Two levels of a small quadcopter's body are each formed by a pair of 1.6 mm glass-epoxy plates held 22.5 mm apart, face to face. Your part keeps that distance at four points per pair.

An M3 × 8 button-head screw comes through a plate at each end; the plate holes are 3.2 or 3.4 mm. The upper level carries 1 kg, which at 3 g is about 7 N per point. Rotor vibration never stops in flight, and the craft stands in damp grass. Each piece may weigh 1 g at most. We need 4,800 a year.

Seven newtons is nothing for a metal post, so the thread and the mass limit decide this part. Aluminium 6061-T6 gives about 0.8 g; the same post in steel would weigh 2.3 g.

It is a length of 5 mm drawn bar, faced to 22.5 mm, drilled and tapped from each end. The diameter leaves a 1 mm wall around the M3 thread and a shoulder wider than the plate's hole.

An 8 mm screw through a 1.6 mm plate enters 6.4 mm. The threads are 8 mm deep, so the screw clamps the plate before it can bottom. Clamping alone won't hold it against the rotors' shaking, so each screw goes in with medium thread locker and is tightened to 0.4 N m. A 2.5 mm bore, the tapping size, runs right through.

The thread mouths have 0.3 mm lead-ins. The outer edges are broken by only 0.1 mm, to keep as much face as possible on the laminate.

The part in FreeCAD (millimetres):

```python
"""Post."""

import FreeCAD as App
import Part
from FreeCAD import Vector

LEAD_IN = 0.3  # chamfer at the mouth of each tapped hole
POST_D, POST_L = 5, 22.5
THREAD, PITCH, THREAD_DEPTH = 3, 0.5, 8  # M3 in both ends
BREAK = 0.1  # outer edge, which enters nothing and bears on the laminate

post = Part.makeCylinder(POST_D / 2, POST_L)
post = post.makeChamfer(BREAK, [e for e in post.Edges if isinstance(e.Curve, Part.Circle)])
post = post.cut(Part.makeCylinder((THREAD - PITCH) / 2, POST_L))
for mouth, inward in (
    (Vector(0, 0, POST_L), Vector(0, 0, -1)),
    (Vector(0, 0, 0), Vector(0, 0, 1)),
):
    post = post.cut(Part.makeCylinder(THREAD / 2, THREAD_DEPTH, mouth, inward))
    post = post.cut(Part.makeCone(THREAD / 2 + LEAD_IN, THREAD / 2, LEAD_IN, mouth, inward))

result = post.removeSplitter()
Part.show(result)
```
